This upright closes the left end of a wheeled cabinet. Datum: lower edge, mid-depth; y to the back, z up.

- Base below, 460 mm deep: 8 mm dowel holes at y ±112; bolts at y ±193 rise 34 mm into 15 mm cam housings.
- Shelf end, z 684 to 702: dowel holes at y ±112, pilots at y ±160 for 7 x 50 screws.
- Two 18 mm walls centred on y ±219: dowel holes at z 734 and 798.
- Four bin rails centred on z 104.5, 320.5, 536.5 and 644.5: 3.5 x 16 screws at y −174, −14 and 146, through 3 mm.
- Back sheet 3 mm, front face y = 216, slid up from below to z 689.
- Hand-grip 224 mm long, top at z 832, resting 27.5 mm lower; straddles 18 mm board; 3.5 x 30 screws at y 0 and ±64. Pull: 375 N outward at z 811.
- Damp wiping.
- 2,000 a year.

The grip fixes the board at 18 mm, and MDF of that thickness can be sealed on its cut edges. The panel is 832 mm high and 460 mm deep.

The hardest load is the pull on the grip, 118 mm above the shelf screws: 375 x 118 = 44,000 Nmm. With the holes taken off, about 424 mm of width is left there, so the stress is 44,000/(424 x 18²/6) = 1.9 MPa.

The notch for the grip is 224.8 mm long, which gives 0.4 mm of play at each end, with 10 mm corners that a router cutter can leave. The groove for the back is 3.5 mm wide, 6 mm deep and open at the foot, so the sheet can slide in before the base closes it. Rail pilots and cam housings are 14 mm deep and leave 4 mm of board, so nothing shows outside but the two countersunk shelf screws. Every outer edge is rounded to 1.5 mm except the lower ones, which sit on the base, and those of the notch.

The part in CadQuery (millimetres):

```python
"""Left side."""

import cadquery as cq

DEPTH = 460
HEIGHT = 950
BOARD = 18
CASTOR_HEIGHT = 100
BAY_HEIGHT = 684
EDGE_R = 1.5  # on the edges that a hand meets
SETBACK = 2  # of the inner panels behind the edges of the sides
BACK, BACK_Y, BACK_PLAY, GROOVE_DEPTH = 3, 216, 0.5, 6  # the back, its front face and its groove
DECK = CASTOR_HEIGHT + BOARD  # top of the base
CEILING = DECK + BAY_HEIGHT  # underside of the well floor
WELL_Z = CEILING + BOARD
WELL_DEPTH = DEPTH - 2 * SETBACK
WALL_Y = (WELL_DEPTH - BOARD) / 2
GROOVE, GROOVE_Y = BACK + BACK_PLAY, BACK_Y + (BACK + BACK_PLAY) / 2
SCREW_YS = (-160, 160)
SCREW_D = 7
SCREW_HEAD = 10
DOWEL_D, DOWEL_LENGTH, DOWEL_IN_FACE = 8, 30, 11
DOWEL_YS, DOWEL_ZS = (-112, 112), (32, 96)  # across the depth, and up the well walls
CAM_YS, CAM_RISE = (-193, 193), 34
CAM_D, CAM_DEPTH, CAM_PASSAGE = 15, 14, 8  # standard bores of a 15 mm cam connector
FIX_PILOT = 2.5
RUNNER_SCREW = 16
GRIP_SCREW = 30
FACE_BORE, EDGE_BORE = DOWEL_IN_FACE + 1, DOWEL_LENGTH - DOWEL_IN_FACE + 2
DRILL_POINT = 0.3  # length of a 118 degree point, in diameters
FIX_DEPTH = RUNNER_SCREW - 2
RIM_HEIGHT = 15
LOW_RIM, PITCH = 227, 108
RIM_ZS = [LOW_RIM + n * PITCH for n in (0, 2, 4, 5)]
CHANNEL = 21
RUNNER_HOLES = {1: (-174, -14, 146), -1: (-142, 18, 178)}  # by the way the rail faces: 1 is to the right, as on this side
RUNNER_ZS = [z - RIM_HEIGHT + CHANNEL / 2 for z in RIM_ZS]
GRIP_LENGTH = 224
POCKET_DEPTH = 24
GRIP_WALL = 3.5
GRIP_PLAY = 0.4
GRIP_HOLES = (-64, 0, 64)
NOTCH_DEPTH, NOTCH_R = POCKET_DEPTH + GRIP_WALL, 10
BOTH = (-1, 1)


def drill(body, plane, points, d, depth):
    """Blind holes in an edge, which end in the drill's point."""
    bit = (
        cq.Workplane("XZ")
        .polyline([(0, 0), (d / 2, 0), (d / 2, -depth), (0, -depth - DRILL_POINT * d)])
        .close()
        .revolve()
        .val()
    )
    return body.copyWorkplane(plane).pushPoints(points).cutEach(lambda loc: bit.moved(loc), True)


height, face = HEIGHT - DECK, BOARD / 2
floor = BAY_HEIGHT + BOARD / 2

inner = cq.Workplane("YZ", origin=(face, 0, 0))
outer = cq.Workplane("ZY", origin=(-face, 0, 0))
bottom = cq.Workplane("YX")
notch_floor = cq.Workplane("XY", origin=(0, 0, height - NOTCH_DEPTH))

notch = (
    cq.Workplane("XY")
    .box(2 * BOARD, GRIP_LENGTH + 2 * GRIP_PLAY, 2 * NOTCH_DEPTH)
    .edges("|X")
    .fillet(NOTCH_R)
    .translate((0, 0, height))
)

# The groove for the back
groove = (
    cq.Workplane("YZ", origin=(face, GROOVE_Y, (BAY_HEIGHT + GROOVE_DEPTH) / 2))
    .slot2D(BAY_HEIGHT + GROOVE_DEPTH + GROOVE, GROOVE, 90)
    .extrude(-GROOVE_DEPTH)
)

side = (
    cq.Workplane("XY")
    .box(BOARD, DEPTH, height, centered=(True, True, False))
    .edges("|Z or >Z")
    .fillet(EDGE_R)
    .cut(notch)
    .cut(groove)
)

# Blind holes in the inner face
side = (
    side.copyWorkplane(inner)
    .pushPoints([(y, z - DECK) for z in RUNNER_ZS for y in RUNNER_HOLES[1]])
    .hole(FIX_PILOT, FIX_DEPTH)
    .copyWorkplane(inner)
    .pushPoints(
        [(y, floor) for y in DOWEL_YS]
        + [(e * WALL_Y, WELL_Z - DECK + z) for e in BOTH for z in DOWEL_ZS]
    )
    .hole(DOWEL_D, FACE_BORE)
    .copyWorkplane(inner)
    .pushPoints([(y, CAM_RISE) for y in CAM_YS])
    .hole(CAM_D, CAM_DEPTH)
)

# Holes in the edges
side = (
    side.copyWorkplane(bottom)
    .pushPoints([(y, 0) for y in CAM_YS])
    .hole(CAM_PASSAGE, CAM_RISE)
)
side = drill(side, bottom, [(y, 0) for y in DOWEL_YS], DOWEL_D, EDGE_BORE)
side = drill(side, notch_floor, [(0, y) for y in GRIP_HOLES], FIX_PILOT, GRIP_SCREW - 2)

# Countersunk holes from the outer face
side = (
    side.copyWorkplane(outer)
    .pushPoints([(floor, y) for y in SCREW_YS])
    .cskHole(SCREW_D + 0.2, SCREW_HEAD, 90, BOARD)
)

result = side
```
